The lower half of a spa air blower's canister carries the fan unit, lets air in from below and closes against the upper half; 30,000 a year are needed. Measured down from the joint face on the canister's axis: the upper half brings a recess 2.3 mm deep out to Ø155.2 and 2.9 mm deep out to Ø147.9, a 148 × 3 O-ring in it that needs a flat face and an inner wall, and eight M3 screws on Ø162; the fan's rubber mount, Ø108 inside and Ø142 outside when free, rests at 86 mm and needs about 0.45 mm of squeeze all round; an intake cap with a bore of about Ø143.5 and its rim at 102 mm is held by four 3.9 mm thread-forming screws on Ø104, against an end face at 125 mm. The mount presses down with up to 350 N, the room above it holds 13.5 kPa, splashes reach the outside, and a 12 mm test finger must not pass the inlet, which needs at least 1,400 mm² of opening.

Two jobs at two diameters suggest a stepped cup. The wide part, 150 mm outside, tapers to Ø141.2 inside at the ledge, which gives the mount its squeeze. The narrower step, Ø128, leaves a ring of over 3,000 mm² inside the cap for air to run down, between eight fins that guide the cap.

The mount reaches further in than the ledge, so eight inner ribs carry its inner band from 55 mm radius. The end face has 36 holes of 9 mm: 2,290 mm², and too small for the finger. Its centre stays solid, which leaves a place for the sprue.

I mould it in flame-retardant ABS, with the core forming the inside. A lip 2.5 mm high forms the O-ring's inner wall. Its rounded edge enters the deeper recess by only 0.2 mm, so it centres the halves roughly, to about 0.35 mm either way. The M3 screws, loose in their 3.6 mm holes, clamp the halves but centre them no closer. The 5 mm flange is cored by pockets to 3 mm, near the wall's own thickness, so that it cools evenly. Four bosses 13 mm deep take the cap's screws.

The part in CadQuery (millimetres):

```python
"""Lower housing."""

from math import radians, tan
import cadquery as cq

DRAFT = 0.6
CORE_DRAFT = 1.1
SLOPE, CORE_SLOPE = tan(radians(DRAFT)), tan(radians(CORE_DRAFT))
BODY_R, STEP_R = 75, 64
LOWER_H = 89
STEP_H = 36
LOWER_FLANGE_R, LOWER_FLANGE_T = 86, 5
BOLTS = 8
BOLT_R = 81
BOLT_START = 22.5
BOLT_HOLE = 3.6
FIN_T, FIN_R, FIN_STOP_R, FIN_STOP_H = 3, 71.3, 73.5, 12.5
GUSSET_T, GUSSET_R, GUSSET_H = 2.4, 79.5, 55
BORE_R, WALL, LIP_R, LIP_H, POCKET_R, POCKET_W, POCKET_ARC = 72.3, 3, 73.7, 2.5, 81.5, 5, 35
GRILLE_D, GRILLE_PITCH, GRILLE_ROWS = 9, 14, 3
RIB_T = 1.4
CAP_SCREWS = 4
CAP_SCREW_R = 52
CAP_BOSS_H = 13
FAN_MOUNT_R = 54


def profile(*corners):
    """Half section through corners (r, z); a third number rounds that corner."""
    points = [corner[:2] for corner in corners]
    outline = cq.Sketch().polygon(points + points[:1])
    for r, z, radius in (corner for corner in corners if len(corner) == 3):
        outline = outline.reset().vertices(cq.selectors.NearestToPointSelector((r, z, 0))).fillet(radius)
    return outline.reset()


def turned(section):
    """The half section revolved about the Z axis."""
    return cq.Workplane("XZ").placeSketch(section).revolve(360, (0, 0, 0), (0, 1, 0))


def housing_half(depth, flange_r, flange_t):
    """The stepped, finned cup that both halves share, standing on its joint face."""
    shoulder_r, end_r, top = BODY_R - depth * SLOPE, STEP_R - STEP_H * SLOPE, depth + STEP_H
    half = turned(profile(
        (BORE_R, 0), (flange_r, 0, 0.5), (flange_r - 0.15, flange_t, 0.5),
        (BODY_R - flange_t * SLOPE, flange_t, 1), (shoulder_r, depth, 1.2), (STEP_R, depth, 1), (end_r, top, 1.2),
        (0, top), (0, top - WALL), (STEP_R - WALL - STEP_H * CORE_SLOPE, top - WALL, 1.5), (STEP_R - WALL, depth - WALL, 1),
        (BORE_R - depth * CORE_SLOPE, depth - WALL, 0.8)))

    # Fins, stepped where a cap's rim ends
    for reach, height in ((FIN_R, STEP_H), (FIN_STOP_R, FIN_STOP_H)):
        length = reach - STEP_R + 2.5
        fins = (
            cq.Workplane("XY", origin=(0, 0, depth - 1))
            .polarArray(reach - length / 2, BOLT_START, 360, BOLTS)
            .rect(length, FIN_T)
            .extrude(height + 1, taper=DRAFT)
        )
        half = half.union(fins)

    # Gussets between the screws; none at the front, where the labels lie
    foot_z, tip_r = flange_t - 1, shoulder_r - 0.2
    root_r = BODY_R - 2
    gusset = (
        cq.Workplane("XY", origin=(0, 0, foot_z))
        .moveTo((root_r + GUSSET_R) / 2, 0)
        .rect(GUSSET_R - root_r, GUSSET_T - 2 * foot_z * SLOPE)
        .workplane(offset=GUSSET_H - foot_z)
        .moveTo((root_r + tip_r) / 2, 0)
        .rect(tip_r - root_r, GUSSET_T - 2 * GUSSET_H * SLOPE)
        .loft(ruled=True)
    )
    for i in range(1, BOLTS):
        half = half.union(gusset.rotate((0, 0, 0), (0, 0, 1), i * 360 / BOLTS - 90))

    # Screw holes
    hole = cq.Solid.makeCone(BOLT_HOLE / 2 + flange_t * SLOPE, BOLT_HOLE / 2, flange_t)
    half = half.cut(
        cq.Workplane("XY")
        .polarArray(BOLT_R, BOLT_START, 360, BOLTS)
        .eachpoint(lambda loc: hole.moved(loc), True)
    )

    # Pockets core out the flange
    pocket_h = flange_t - WALL
    mouth, end = POCKET_W / 2, POCKET_W / 2 - pocket_h * tan(radians(2))
    pocket = (
        cq.Workplane("XZ")
        .polyline([
            (POCKET_R - mouth, 0), (POCKET_R + mouth, 0),
            (POCKET_R + end, pocket_h), (POCKET_R - end, pocket_h),
        ])
        .close()
        .revolve(POCKET_ARC, (0, 0, 0), (0, 1, 0))
        .rotate((0, 0, 0), (0, 0, 1), -POCKET_ARC / 2)
    )
    round_end = cq.Workplane(
        obj=cq.Solid.makeCone(mouth, end, pocket_h, cq.Vector(POCKET_R, 0, 0), cq.Vector(0, 0, 1), 180)
    ).rotate((0, 0, 0), (0, 0, 1), POCKET_ARC / 2)
    pocket = pocket.union(round_end).union(round_end.mirror("XZ"))
    for i in range(BOLTS):
        half = half.cut(pocket.rotate((0, 0, 0), (0, 0, 1), i * 360 / BOLTS))
    return half


def rib(length, height):
    """An inner rib with its crest at z = 0, thickening toward its root."""
    return (
        cq.Workplane(cq.Plane((0, 0, height), (1, 0, 0), (0, 0, -1)))
        .rect(length, RIB_T + 2 * height * SLOPE)
        .extrude(height, taper=DRAFT)
    )


floor = LOWER_H + STEP_H
housing = housing_half(LOWER_H, LOWER_FLANGE_R, LOWER_FLANGE_T)

# Centring lip
housing = housing.union(turned(profile((BORE_R, 0), (BORE_R + 0.1, -LIP_H), (LIP_R, -LIP_H, 0.5), (LIP_R, 0))))

# Ribs under the fan mount
web = rib(8, STEP_H + 1).val()
housing = housing.union(
    cq.Workplane("XY", origin=(0, 0, LOWER_H - WALL))
    .polarArray(FAN_MOUNT_R + 5, 0, 360, BOLTS)
    .eachpoint(lambda loc: web.moved(loc), True)
)

# Inlet grille
for row in range(1, GRILLE_ROWS + 1):
    housing = housing.cut(
        cq.Workplane("XY", origin=(0, 0, floor))
        .polarArray(row * GRILLE_PITCH, 0, 360, 6 * row)
        .circle(GRILLE_D / 2)
        .extrude(-WALL)
    )

# Bosses for the cap's 3.9 mm thread-forming screws
boss = cq.Solid.makeCone(4, 4.2, CAP_BOSS_H)
pilot = cq.Solid.makeCone(1.48, 1.62, CAP_BOSS_H)
cap_screws = cq.Workplane("XY", origin=(0, 0, floor - CAP_BOSS_H)).polarArray(
    CAP_SCREW_R, 180 / CAP_SCREWS, 360, CAP_SCREWS
)
housing = housing.union(cap_screws.eachpoint(lambda loc: boss.moved(loc), True))
housing = housing.cut(cap_screws.eachpoint(lambda loc: pilot.moved(loc), True))

result = housing
```
